- One electrode from a row of 56 that keeps ions near an axis in vacuum. Neighbours carry opposite phases of a radio-frequency voltage, 300 V at most.
- Datum: the ion axis. The electrodes stand square to it at 2 mm pitch.
- Two circuit boards, 1.6 mm thick, run along the row with their inner faces 10 mm left and right of the axis. They carry the electrodes and feed them through soldered 1.7 mm holes.
- For one electrode the holes are 3 mm above the axis on the right and 3 mm below it on the left. For the next they are the other way round.
- Insulating covers may lie 10 mm above and below the axis.
- Gas must escape sideways between electrodes, and ions need a wide, quiet passage.
- 16,800 a year, all alike.

At 16,800 a year a stamping tool pays for itself, so the plate is blanked from 0.5 mm stainless sheet. At 2 mm pitch that leaves 1.5 mm open for gas.

Two tabs, 1.4 mm wide, enter the boards. Their diagonal is 1.49 mm, so they pass the 1.7 mm holes, and they stand 0.6 mm out behind for solder. They are nearly three sheet thicknesses wide, which a punch cuts cleanly.

One tab sits 3 mm above the axis and the other 3 mm below. Turned over, the same plate fits the next pair of holes, so one tool makes both kinds.

The body is 19.8 mm wide, with 0.1 mm of play at each board, and 18 mm high, 1 mm clear of the covers.

The field fades inwards over roughly pitch / π = 0.6 mm. A 5 mm bore therefore has a quiet middle and a repelling rim.

Tumbling takes off burrs, which would concentrate the field. Gold plating lets stainless steel take solder.

The model, in CadQuery:

```python
"""Guide plate."""

import cadquery as cq

TAB_Z = 3
GUIDE_THICK = 0.5
GUIDE_BORE = 5
HALF_PLATE = [(9.9, TAB_Z - 0.7), (12.2, TAB_Z - 0.7), (12.2, TAB_Z + 0.7), (9.9, TAB_Z + 0.7), (9.9, 9), (-9.9, 9)]
GUIDE_PLATE = HALF_PLATE + [(-x, -y) for x, y in HALF_PLATE]

result = (
    cq.Workplane("XY")
    .polyline(GUIDE_PLATE)
    .close()
    .extrude(GUIDE_THICK / 2, both=True)
    .edges("|Z and (>Y or <Y)")
    .fillet(0.5)
    .faces(">Z")
    .workplane(origin=(0, 0, 0))
    .hole(GUIDE_BORE)
)
```
